A microrobot's wing pitches on a strip of bare film. Below that strip the film is held between two slim bars, and this part is the bond between the film and one bar.

Datum: the hinge line, with the wing root at zero.
- Bars: 12.5 mm long from the root, and from 0.18 to 0.33 mm below the hinge line.
- Film: 0.021 mm thick, continuous across the hinge.
- Nothing may squeeze out into the bare strip above the bars, or the hinge stiffens.
- The hinge's moment, up to 0.07 N mm along the whole length, tries to prise the bond open 330 times a second.
- The layers are stacked flat and pressed together.
- The wing must stay light.
- Two for each wing, 160 in a year.

Liquid glue would run into the hinge, so the bond is a dry acrylic sheet, 0.025 mm thick, laser-cut on its liner and hot-pressed.

It follows the bar's full 12.5 mm length and its lower edge. Along the upper edge it stops 0.03 mm short, which gives the softened adhesive somewhere to go before it reaches the bare film. That leaves a strip 0.12 mm wide.

The width matters because the hinge prises the bond. If one strip took the whole moment, the peak stress would be 6 × 0.07 / (12.5 × 0.12²) = 2.3 MPa. Doubling the set-back would leave 0.09 mm and raise it to over 4 MPa, so I keep the set-back as small as cutting and pressing allow.

A line this fine is never handled alone. It stays in its sheet until the wing is pressed and cut out.

The model, in FreeCAD:

```python
"""Bar adhesive."""

import FreeCAD as App
import Part
from FreeCAD import Vector

SPAN = 12.5
HINGE_GAP, BAR = 0.36, 0.15
BAR_EDGE = HINGE_GAP / 2 + BAR
ADHESIVE_T = 0.025
SET_BACK = 0.03  # the adhesive stops just short of the gap, so that none squeezes into the hinge; the rest of each bar is bonded, and holds the hinge's moment

# The bar's outline, trimmed back from the hinge gap.
result = Part.makeBox(SPAN, BAR - SET_BACK, ADHESIVE_T, Vector(0, -BAR_EDGE, 0))
Part.show(result)
```
